A palletizing robot's upper arm is a carbon-fibre tube. This fitting joins its lower end to the cast shoulder. Yearly number: 150.

Datum: the shoulder's machined face.

- Shoulder: bore 100 mm, face 174 mm across, twelve M6 threads on a 148 mm circle, 14 mm deep.
- Tube: 116 mm outside, 106 inside, starting 12 mm above the face. It has six 6.4 mm cross holes, evenly spaced, 51 mm above the face.
- The arm is bolted to the shoulder last, with the tube already in place.
- Screws at the tube's far end, on an 86 mm circle, are turned by a long 5 mm hexagon key passed through this fitting.
- A thin two-part cover, 174 mm across at the face, goes round the joint. An M3 screw on each of two opposite sides holds it, 4 mm above the face.
- Bending moment: up to 1,140 N m, in either direction.

The tube blocks the inside when the arm is bolted on, so the screws must lie outside it. That gives a flange with a collar, turned from 6061-T6.

The flange is 164 mm across and 8 thick, which leaves 5 mm for the cover. Its fullest-loaded screw takes 4 x 1,140 / (12 x 0.148) = 2.6 kN, modest for M6. A 5 mm spigot centres it in the shoulder.

The collar is 132 mm across and clears the screw heads by 3 mm. Its socket is 116.4 mm wide and 54 deep, for epoxy. Bending loads the bond with M / (πr²L), or 2 MPa. Six M6 set screws through the collar enter the tube's holes and hold it should the bond fail.

The through bore is 94 mm. A key on the 86 mm circle reaches out to about 92, so it passes straight to the far screws. Two blind M3 threads in the flange's rim take the cover.

CAD program (build123d, mm):

```python
"""Shoulder sleeve."""

import math
from dataclasses import dataclass, replace
from typing import NamedTuple
from build123d import *

Y = Vector(0, 1, 0)
Z = Vector(0, 0, 1)
UNDER = (Align.CENTER, Align.CENTER, Align.MAX)
PITCH = {2: 0.4, 3: 0.5, 4: 0.7, 5: 0.8, 6: 1, 8: 1.25, 10: 1.5, 12: 1.75, 20: 2.5}
CLEAR = {3: 3.4, 4: 4.5, 5: 5.5, 6: 6.6, 8: 9, 10: 11, 12: 13.5, 20: 22}
COUNTER = {3: 6.5, 4: 8, 5: 9.5, 6: 11, 8: 14, 10: 17.5, 12: 20}
LEAD_IN = 0.5
SLIP = 0.04
UPPER_TUBE = (116, 106)
BOND = 0.4
BOARD_T = 1.6
PILLAR_LOW = 7
PILLAR_HIGH = 8


class BoltCircle(NamedTuple):
    d: float
    count: int
    m: int

    def at(self, z):
        """The holes lie half a pitch off the axes."""
        turns = [(2 * k + 1) * math.pi / self.count for k in range(self.count)]
        return [Vector(self.d / 2 * math.cos(a), self.d / 2 * math.sin(a), z) for a in turns]


@dataclass(frozen=True)
class Drive:
    """One size of hollow joint, along z from the face of the link that it turns"""

    name: str
    race: tuple  # crossed roller bearing: bore, roller circle, outside, width
    inner: BoltCircle  # through the output flange and the inner ring into the link
    outer: BoltCircle  # through motor housing, circular spline, gear case and web into the outer ring
    web: tuple  # of the housing: thickness, and the bore that centres the gear case
    register: float  # of the circular spline
    disc: tuple  # output flange: diameter, thickness
    gear: tuple  # strain wave set: size, ratio
    cup: tuple  # flexspline: diameter, length
    boss: tuple  # its boss: diameter, bore, thickness
    boss_screws: BoltCircle
    spline: tuple  # circular spline: diameter, width
    case: float
    tube: tuple  # cable tube: diameter, wall
    front: tuple  # ball bearings: number, bore, outside
    rear: tuple
    seal: float
    shaft: tuple  # bore, collar, rotor seat, tail
    wave_screws: BoltCircle
    motor: tuple  # stator, rotor, stack, end winding
    can: tuple  # motor housing: diameter, its flange's thickness
    shield_screws: BoltCircle
    brake: tuple  # height, N m
    lengths: tuple  # of the inner, outer, boss, wave and shield screws
    rating: str
    leads: tuple  # diameters of the motor's lead and of the supply's wires
    grams: dict
    keeper: int = 0  # three screws of this size hold the housing on its bearing while motor and gear are out

    def __hash__(self):
        return hash(self.name)

    keepers = property(lambda s: BoltCircle(s.outer.d, 3, s.keeper))
    race_top = property(lambda s: s.race[3] + SEAM)
    ring_top = property(lambda s: s.race_top + SEAM)
    web_top = property(lambda s: s.race_top + s.web[0])
    cup_foot = property(lambda s: s.ring_top + s.disc[1])
    gear_top = property(lambda s: s.cup_foot + s.cup[1])
    spline_foot = property(lambda s: s.gear_top - s.spline[1])
    front_z = property(lambda s: s.gear_top + PILOT + SEAL_W)
    wall_top = property(lambda s: s.front_z + BALL_W)
    stack_z = property(lambda s: s.wall_top + 2 + s.motor[3])
    stack_top = property(lambda s: s.stack_z + s.motor[2])
    can_top = property(lambda s: s.stack_top + s.motor[3] + 5)
    rear_z = property(lambda s: s.can_top - PILOT)
    shield_top = property(lambda s: s.can_top + 7)
    brake_top = property(lambda s: s.shield_top + s.brake[0])
    reader_z = property(lambda s: s.brake_top + PILLAR_LOW)
    board_z = property(lambda s: s.reader_z + BOARD_T + PILLAR_HIGH)
    lead_z = property(lambda s: s.rear_z - 1.5 - s.leads[0] / 2)


SEAM = 1
PILOT = 3
SEAL_W = 5
BALL_W = 7
LARGE = Drive("Large", (70, 112, 160, 22), BoltCircle(92, 12, 8), BoltCircle(140, 12, 8), (12, 116), 126, (110, 15), (45, 160), (115, 58), (72, 36, 10), BoltCircle(54, 8, 12),
              (155, 28), 154, (30, 2), (6810, 50, 65), (6808, 40, 52), 62, (32, 54, 46, 38), BoltCircle(41, 4, 4), (110, 78, 34, 5), (126, 10), BoltCircle(118, 4, 4),
              (20, 8), (45, 100, 25, 14, 35), "48 V 7 N m 1500 W", (7, 4), dict(inner=900, outer=1600, cup=450, spline=1150, wave=700, stator=1250, rotor=650, brake=1100, disc=130), 5)


@dataclass(frozen=True)
class Shell:
    """A cast joint housing along z, with its neck toward +x and its oval bulge toward -x."""

    name: str
    drive: Drive
    r: float
    bulge: float
    wall: float
    nose: tuple  # the round end: outside radius, inside radius, length
    axis: float  # of the neck
    rim: float  # where the cap begins, on the axis
    top: float
    neck: tuple  # length, outside radius, inside radius, end wall
    neck_bore: float
    neck_screws: BoltCircle
    edge: float = 10  # the cap's radius
    roof: float = 4  # the cap's; it clears the supply's plugs, whose wires are soldered across their cups
    blend: float = 14  # between neck and barrel
    cored: float = 0  # the same blend inside, where the neck is as thin as the barrel
    slant: float = 0  # of the rim, falling toward the bulge

    def rim_at(self, x):
        return self.rim + x * math.tan(math.radians(self.slant))


BASE = Shell("Base", LARGE, 90, 40, 7, (90, 82, 33), 115, 195, 242, (115, 87, 77, 20), LARGE.race[0], LARGE.inner, slant=15)
SHOULDER = replace(BASE, name="Shoulder", rim=220, slant=0, neck_bore=100, neck_screws=BoltCircle(148, 12, 6))


@dataclass(frozen=True)
class Sleeve:
    """Takes a carbon tube on a housing's face, along z from that face."""

    name: str
    tube: tuple
    collar: float
    length: float
    base: float  # the diameter at the face, over the cover if there is one
    cone: float  # where the slope from base to collar ends; under a cover, the collar itself starts on the flange
    spigot: float
    screws: BoltCircle
    covered: bool = False  # an outside flange under a cone of two halves; else the screws lie inside


SLEEVE_FLANGE = 8
SLEEVE_FLOOR = 12
SLEEVE_SPIGOT = 5
COVER_LIP = 5
CROSS_IN = 15
SHOULDER_SLEEVE = Sleeve("Shoulder", UPPER_TUBE, 132, 66, 174, 38, SHOULDER.neck_bore, SHOULDER.neck_screws, True)


class Holes(NamedTuple):
    """A row of like holes: their mouths, the way in, and the depth of the full diameter."""

    at: list
    along: Vector
    d: float
    depth: float
    through: bool = True
    thread: float = 0  # tapped so deep; d is then the thread's size
    pitch: float = 0
    counter: tuple = ()  # diameter, depth
    sink: float = 0
    ream: bool = False


def plain(at, along, d, depth, **more):
    return Holes([Vector(p) for p in at], along, d, depth, **more)


def clearance(at, along, m, depth, counter=0, sink=False):
    return plain(at, along, CLEAR[m], depth, counter=(COUNTER[m], counter) if counter else (), sink=2.24 * m if sink else 0)


def tapped(at, along, m, depth, through=True, pitch=0, **more):
    """A blind thread is drilled three pitches deeper."""
    pitch = pitch or PITCH[m]
    return plain(at, along, m, depth if through else depth + 3 * pitch, through=through, thread=depth, pitch=pitch, **more)


def tap_drill(row):
    return round(row.d - row.pitch + 0.01, 1)


def drill(rows):
    for row in rows:
        with Locations(*[Plane(p, z_dir=-row.along) for p in row.at]):
            out = 0.5 if row.through else 0
            if row.thread and not row.through:
                Cylinder(tap_drill(row) / 2, row.depth, align=UNDER, mode=Mode.SUBTRACT)
            Cylinder(row.d / 2, (row.thread or row.depth) + out, align=UNDER, mode=Mode.SUBTRACT)
            if row.counter:
                Cylinder(row.counter[0] / 2, row.counter[1], align=UNDER, mode=Mode.SUBTRACT)
            if row.sink:
                Cone(row.d / 2, row.sink / 2, (row.sink - row.d) / 2, align=UNDER, mode=Mode.SUBTRACT)


def outline(points, plane=Plane.XY):
    return plane * Face(Wire.make_polygon([tuple(p) for p in points]))


def half_section(corners):
    """The section of a round piece through corners (diameter, z); a third number chamfers that corner."""
    points = [Vector(c[0] / 2, c[1]) for c in corners]
    path = []
    for k, (corner, p) in enumerate(zip(corners, points)):
        sides = (points[k - 1], points[(k + 1) % len(points)])
        path += [p + (q - p).normalized() * corner[2] for q in sides] if len(corner) > 2 else [p]
    return outline(path, Plane.XZ)


def turned(*corners, mode=Mode.ADD):
    revolve(half_section(corners), Axis.Z, mode=mode)


def cross_screws(v):
    return [Vector(1, 0).rotate(Axis.Z, 30 + 60 * k) for k in range(6)]


def flange_d(v):
    return v.base - 2 * COVER_LIP


def sleeve_holes(v):
    thick = SLEEVE_FLANGE if v.covered else SLEEVE_FLOOR
    rows = [clearance(v.screws.at(0), Z, v.screws.m, thick)]
    rows += [tapped([way * (v.collar / 2) + Z * (v.length - CROSS_IN)], -way, 6, (v.collar - v.tube[0]) / 2) for way in cross_screws(v)]
    if v.covered:
        rows += [tapped([Y * (side * flange_d(v) / 2) + Z * (SLEEVE_FLANGE / 2)], Y * -side, 3, 8, through=False) for side in (-1, 1)]
    return rows


v = SHOULDER_SLEEVE

spigot, socket = v.spigot - SLIP, v.tube[0] + BOND
bore = min(v.spigot - 6, v.tube[1])  # a straight driver passes it to the screws at the tube's far end
if v.covered:
    skin = [(flange_d(v), 0, LEAD_IN), (flange_d(v), SLEEVE_FLANGE, LEAD_IN), (v.collar, SLEEVE_FLANGE)]
else:
    skin = [(v.base, 0), (v.base, 3), (v.collar, v.cone)] if v.base > v.collar else [(v.base, 0), (v.collar, v.cone)]
with BuildPart() as part:
    turned((bore, -SLEEVE_SPIGOT, LEAD_IN), (spigot, -SLEEVE_SPIGOT, LEAD_IN), (spigot, 0), *skin, (v.collar, v.length, 1.5), (socket, v.length, 1), (socket, SLEEVE_FLOOR), (bore, SLEEVE_FLOOR, LEAD_IN))
    drill(sleeve_holes(v))

result = part.part
```
